- Outer side plate of a cleaning robot's track unit. It holds the outer ends of the axles and carries a lifting handle.
- Datum: drive axle; y forward, z up. The glass is at z -112; stay 15 mm clear of it.
- Drive stub axle: 66 mm flange, two M6 screws at y ±24, z 0. It needs 1 mm of float each way, then two 4 mm dowels at y ±14, z -19.
- Eight roller axles: M6, y 124 to 551 in steps of 61, z -78.
- Idler axle: 20 mm, with flats 16 mm across, slides from y 665 to 700 at z 0.
- Two cross tubes: M8, y 128 and 545, z -15.
- Handle: M6, y 192 and 492, z -20. It lifts with 300 N, 50 mm outside the plate.
- Fixed for good on its outside, both of aluminium: a 20 mm square bar, y -34 to 734, top at z 29; a tension lug at y 720 to 732, z ±9.
- Wet, outdoors. 200 a year.

Nearly everything here is a hole in one plane, so I laser-cut the plate from 5 mm 5052, which welds well to the bar and lug and needs no tooling. It is powder-coated with them.

The stub's screw holes are 8 mm, which gives M6 screws their 1 mm of float. Its 4 mm dowel holes are drilled and reamed through plate and stub together, once the wheel has found its line. The idler's slot is 55 x 16.3 mm: 35 mm of travel plus the 20 mm axle.

The lower edge runs down in eight fingers, one to a roller, and ends 21 mm above the glass. Water and grit can leave between them. Four tapered windows save weight over the middle rollers. The outer two at each end get none, because the handle and tube screws stand there. The top edge rises over the drive axle to back the stub's flange. The handle's moment enters between the welded bar and the roller axles, which brace the plate on both sides.

CAD program (CadQuery, mm):

```python
"""Outer plate.

x is forward from the drive axle (the brief's y), y is up from the glass: the drive axle is at x 0, y 112.
"""

from math import sin, tan
import cadquery as cq

CLEAR = {3: 3.4, 4: 4.5, 5: 5.5, 6: 6.6, 8: 9}  # ISO 273 clearance holes
WHEELBASE = 690
WHEEL_R, BELT_T, TREAD_T = 103, 3, 6
AXLE_Z = WHEEL_R + BELT_T + TREAD_T
AXLE_D = 20
AXLE_FLATS = 16
ROLLER_D = 50
ROLLER_PITCH = 61
FIRST_ROLLER = 124
ROLLER_Y = [FIRST_ROLLER + k * ROLLER_PITCH for k in range(8)]
ROLLER_Z = BELT_T + TREAD_T + ROLLER_D / 2
PLATE_T = 5
PLATE_TOP, FINGER_R = 141, 13
BAR_FROM = -34
BAR_TO = 734
STUB_BOLT_Y = 24
STUB_BOLT_HOLE = 8
DOWEL_D = 4
STUB_DOWELS = [(i * 14, -19) for i in (-1, 1)]
TENSION_RANGE = (-25, 0)
STRETCH = 10
TUBE_Y = (128, 545)
TUBE_Z = 97
GRIP_Y = 342
GRIP_Z = 92
GRIP_SPAN = 300


def outline(corners):
    """A closed wire through corners (x, y, radius)."""
    points = [cq.Vector(x, y) for x, y, _ in corners]
    wire = cq.Workplane("XY")
    for k, (_, _, r) in enumerate(corners):
        p = points[k]
        back, on = (points[k - 1] - p).normalized(), (points[(k + 1) % len(points)] - p).normalized()
        half = back.getAngle(on) / 2
        start, end = p + back * (r / tan(half)), p + on * (r / tan(half))
        middle = p + (back + on).normalized() * (r / sin(half) - r)
        wire = wire.lineTo(start.x, start.y) if k else wire.moveTo(start.x, start.y)
        wire = wire.threePointArc((middle.x, middle.y), (end.x, end.y))
    return wire.close()


def fingers():
    """The scalloped lower edge of a side plate, from rear to front."""
    corners = []
    for y in ROLLER_Y:
        corners += [(y - 12, ROLLER_Z - FINGER_R, 12), (y + 12, ROLLER_Z - FINGER_R, 12), (y + ROLLER_PITCH / 2, 84, 5)]
    return [(ROLLER_Y[0] - 34, 92, 20), *corners[:-1], (ROLLER_Y[-1] + 34, 92, 20)]


def side_plate_openings(plate, windows):
    """Cut the roller holes, the idler's slot and the windows."""
    slot = (
        cq.Workplane("XY", origin=(WHEELBASE + (TENSION_RANGE[0] + STRETCH) / 2, AXLE_Z, 0))
        .rect(AXLE_D + STRETCH - TENSION_RANGE[0], AXLE_FLATS + 0.3)
        .extrude(PLATE_T)
        .edges("|Z")
        .fillet(2.5)
    )
    plate = plate.pushPoints([(y, ROLLER_Z) for y in ROLLER_Y]).circle(CLEAR[6] / 2).cutBlind(PLATE_T).cut(slot)
    for y in windows:
        plate = plate.cut(outline([(y, 48, 5), (y + 21, 112, 5), (y - 21, 112, 5)]).extrude(PLATE_T))
    return plate


def make_outer_plate():
    plate = outline([(BAR_FROM, PLATE_TOP, 5), (BAR_FROM - 2, 80, 26), (22, 80, 24), (44, 92, 20), *fingers(),
                     (BAR_TO, 92, 5), (BAR_TO, PLATE_TOP, 5), (44, PLATE_TOP, 20), (2, 156, 30),
                     (-22, PLATE_TOP, 10)]).extrude(PLATE_T)
    return (
        side_plate_openings(plate, ROLLER_Y[2:-2])
        .pushPoints([(i * STUB_BOLT_Y, AXLE_Z) for i in (-1, 1)])
        .circle(STUB_BOLT_HOLE / 2)
        .cutBlind(PLATE_T)
        .pushPoints([(y, AXLE_Z + z) for y, z in STUB_DOWELS])
        .circle(DOWEL_D / 2)
        .cutBlind(PLATE_T)
        .pushPoints([(GRIP_Y + i * GRIP_SPAN / 2, GRIP_Z) for i in (-1, 1)])
        .circle(CLEAR[6] / 2)
        .cutBlind(PLATE_T)
        .pushPoints([(y, TUBE_Z) for y in TUBE_Y])
        .circle(CLEAR[8] / 2)
        .cutBlind(PLATE_T)
    )


result = make_outer_plate()
```
